A robot's elbow motor hangs through an opening in a cast arm and needs a mount that lets it slide ±1 mm to tension its belt. Take the motor's axis as datum, with u toward the driven pulley. The motor has a 50 mm pilot, 2 mm high, and four M4 threads on a 70 mm circle at 15°, 105°, 195° and 285° from u. The casting has M4 threads at (-22, ±41) and (-48, 0). Its flat seat reaches 48 mm toward the driven pulley, 55.8 mm the other way and 48.6 mm to each side. The belt pulls with up to 150 N, 17.5 mm above the seat, and the pulley's 28 mm hub starts 5 mm above it. Yearly need: 800, for dry indoor use.

The hub leaves less than 5 mm of height, so a flat plate is the natural mount. Laser-cut S235, 3.42 mm thick, clears the hub by 1.6 mm and is deeper than the motor's 2 mm pilot. The pilot sits in a 50.3 mm hole.

The body is a disc of 41 mm radius with three ears of 6 mm radius around the casting's screws. All three lie on the side away from the driven pulley. The belt tips the motor toward that pulley, which presses the plate's free edge onto the seat while the screws hold the other side down.

The ears have slots 4.5 mm wide with 2 mm between their end centres, parallel to the belt. With the screws' own play the motor moves ±1.25 mm. Friction then holds it: three M4 screws at about 3 kN each and a coefficient of 0.15 resist 1.35 kN, against 150 N.

The model, in CadQuery:

```python
"""J3 motor plate."""

import math
import cadquery as cq

CLEAR = {3: 3.4, 4: 4.5, 5: 5.5, 6: 6.6, 8: 9, 10: 11}


def polar(r, angle, about=(0, 0)):
    return about[0] + r * math.cos(math.radians(angle)), about[1] + r * math.sin(math.radians(angle))


def tangents(circles):
    """The straight runs of a string round circles, each from one circle to the next."""
    runs = []
    for (u0, v0, r0), (u1, v1, r1) in zip(circles, circles[1:] + circles[:1]):
        out = math.degrees(math.atan2(v1 - v0, u1 - u0) - math.acos((r0 - r1) / math.hypot(u1 - u0, v1 - v0)))
        runs.append((polar(r0, out, (u0, v0)), polar(r1, out, (u1, v1))))
    return runs


def outline(circles):
    """The wire that a string makes round circles (u, v, r), anticlockwise."""
    runs = tangents(circles)
    wire = cq.Workplane("XY").moveTo(*runs[0][0])
    for (_, b), (c, _) in zip(runs, runs[1:] + runs[:1]):
        wire = wire.lineTo(*b).tangentArcPoint(c, relative=False)
    return wire.close()


MOTOR_400_PILOT = 50
MOTOR_400_BOLTS = 70
MOTOR_400_SCREW = 4
ELBOW_LEAN = 8
ELBOW_ANGLE = 90 - ELBOW_LEAN
J3_MOTOR_TURN = 22
J3_PLATE_SCREWS = [(-22, -41), (-22, 41), (-48, 0)]
J3_PLATE_TURN = ELBOW_ANGLE - J3_MOTOR_TURN
J3_PLATE_THICK = 3.42
J3_PLATE_EDGE = [(0, 0, 41), (*J3_PLATE_SCREWS[1], 6), (*J3_PLATE_SCREWS[2], 6), (*J3_PLATE_SCREWS[0], 6)]
J3_PLATE_TRAVEL = 2

result = (
    outline(J3_PLATE_EDGE)
    .extrude(J3_PLATE_THICK)
    .faces(">Z")
    .workplane(origin=(0, 0, 0))
    .hole(MOTOR_400_PILOT + 0.3)
    .polarArray(MOTOR_400_BOLTS / 2, 45 + J3_PLATE_TURN, 360, 4)
    .hole(CLEAR[MOTOR_400_SCREW])
    .pushPoints(J3_PLATE_SCREWS)
    .slot2D(CLEAR[4] + J3_PLATE_TRAVEL, CLEAR[4])
    .cutThruAll()
)
```
